The aircraft's batteries are cooled by a fan that draws air down through a hole in the top cover. We need a roof over that hole, so that rain and washing water stay out while air gets in.

Datum: the hole's centre on the cover's deck. The hole is 76 mm, with a kerb round it 9 mm high and 81 mm across. The deck reaches 50 mm forward, 62 mm back and 95 mm to each side. The cover's sides and rear lean inward by about 31°, and your part should carry on their lines. The mast's housing begins 59 mm in front of the centre.

The fan hangs under the deck. Its four 4.2 mm tapping screws come up through the deck at (±35.75, ±35.75) and reach 15 mm above it; they may hold your part too. Full sun, 1,000 a year.

Sun and rain all season point to ASA, and at 1,000 a year a simple two-part mould is enough. The cap is a shell, parted at its rim and gated in the middle of its top. The top is 2.8 mm thick, but as drawn the sides grow from 2.9 mm at the rim to 4.2 mm under the top's edge, and the rear from 2.4 to 3.7 mm. That edge would cool last and may sink, so the inside has to be drawn parallel to the outside, 2.8 mm in, before the mould is made.

It stands on four bosses that rest on the deck and are cored for the fan's screws. The same four screws hold fan and cap, and none shows on top.

The rim hangs 8 mm above the deck, all round, for the air. The kerb is 9 mm high, so it overlaps the rim by 1 mm, and water driven in level strikes the kerb.

Rim and kerb alone would not stop water that comes from below. At the sides the kerb stands about 46 mm inside the rim, so a jet that rises by little more than 1° would clear it, and from about 5° it would strike the ceiling over the hole and fall in. So a ring hangs from the ceiling round the kerb, 92 mm across inside, down to 5 mm above the deck. It is 1.7 mm thick at the ceiling and 1.4 mm at its lower edge, so that it leaves the mould and draws little of the top in as it cools. In front it runs into the cap's own wall, 47 mm from the centre, and hangs 3 mm below the rim.

No straight jet then reaches the hole. The worst one slants in over the deck's rear edge, with about 23 mm to the ring and 12 mm from there to the kerb: it arrives 5 × 35/23 = 7.6 mm up, and strikes the kerb. In front the mast's housing stands in the way. The ring narrows the air's way to about 1,400 mm², so the flow has to be tested with it in place, and the cap under a hose.

The top is 22 mm above the deck, which leaves 10.2 mm between kerb and ceiling. That passage is about 2,450 mm² against the hole's 4,540, and I accept that to keep the hood low. The gap under the ring is narrower still; the fan's flow has to be tested with the cap on.

The model, in CadQuery:

```python
"""Rain cap. The top of the hood; it stands on the bosses that the fan's screws go into.
The hole's centre on the deck lies at (0, -53, 52); forward is -y, and z points up."""

import math
import cadquery as cq

SKIN = 2.8
LID_H = 21
HOOD_FOOT = (-105, 32, 119)
HOOD_TOP = (-102, -4, 82)
HOOD_RISE = 74
FAN = (80, 32, 71.5)
FAN_Y = -53
HOOD_DECK = 52
RAIN_GAP = 8
RING_D, RING_W, RING_GAP = 92, 1.4, 5  # inside diameter and width at the lower edge, and the gap under it
PILOT = {3.5: 2.8, 4.2: 3.3, 4.8: 3.8}


def tan(angle):
    return math.tan(math.radians(angle))


def corners(x, y):
    return [(-x, -y), (x, -y), (x, y), (-x, y)]


def spin(profile, at):
    """Revolves (radius, height) points about the vertical through a point."""
    return cq.Workplane("XZ", origin=(*at, 0)).polyline(profile).close().revolve(360, (0, 0), (0, 1))


def cones(at, z0, d0, z1, d1):
    """Drafted bosses or cored holes."""
    cone = spin([(0, z0), (d0 / 2, z0), (d1 / 2, z1), (0, z1)], (0, 0)).val()
    return cq.Workplane("XY").pushPoints(at).eachpoint(lambda loc: cone.moved(loc), True)


def raised(foot, top, z0, z1, wall):
    """A hood between two (y0, y1, half width) plans."""

    def plan(y0, y1, x, z):
        sketch = cq.Sketch().rect(2 * (x - 1.2 * wall), y1 - y0 - 2 * wall).vertices().fillet(14 - wall).reset()
        return sketch.moved(cq.Location((0, (y0 + y1) / 2, z)))

    return (
        cq.Workplane("XY")
        .placeSketch(plan(*foot, z0), plan(*top, z1 - wall))
        .loft(ruled=True)
        .faces(">Z")
        .edges()
        .fillet(5 - wall)
    )


def screw_bosses(body, at, z0, z1, size):
    """Bosses that hang from a wall at z1 to their open end at z0, cored for a tapping screw."""
    grow = 2 * abs(z1 - z0) * tan(0.6)
    pilot = PILOT[size] + 0.1
    return body.union(cones(at, z0, 2 * size, z1, 2 * size + grow)).cut(
        cones(at, z0, pilot, z1 - 0.3, pilot - max(grow, 0.4))
    )


HOOD_Z, RAIN_CAP_Z = LID_H - 7, HOOD_DECK + RAIN_GAP


def hood_plan(z):
    return [foot + (top - foot) * (z - HOOD_Z) / (HOOD_RISE - HOOD_Z) for foot, top in zip(HOOD_FOOT, HOOD_TOP)]


FAN_SCREWS = corners(FAN[2] / 2, FAN[2] / 2)
FAN_BOSSES = [(x, FAN_Y + y) for x, y in FAN_SCREWS]


def rain_cap_shape(wall=0):
    return raised(hood_plan(RAIN_CAP_Z), HOOD_TOP, RAIN_CAP_Z, HOOD_RISE, wall)


def splash_ring(z0, z1):
    """It hangs round the kerb, and stops water that comes from below."""
    inner, outer, grow = RING_D / 2, RING_D / 2 + RING_W, (z1 - z0) * tan(0.6)
    return spin([(inner, z0), (outer, z0), (outer + grow, z1), (inner - grow, z1)], (0, FAN_Y))


part = rain_cap_shape().cut(rain_cap_shape(SKIN))
part = part.union(splash_ring(HOOD_DECK + RING_GAP, HOOD_RISE - 2))
result = screw_bosses(part, FAN_BOSSES, HOOD_DECK, HOOD_RISE - 2, 4.2)
```
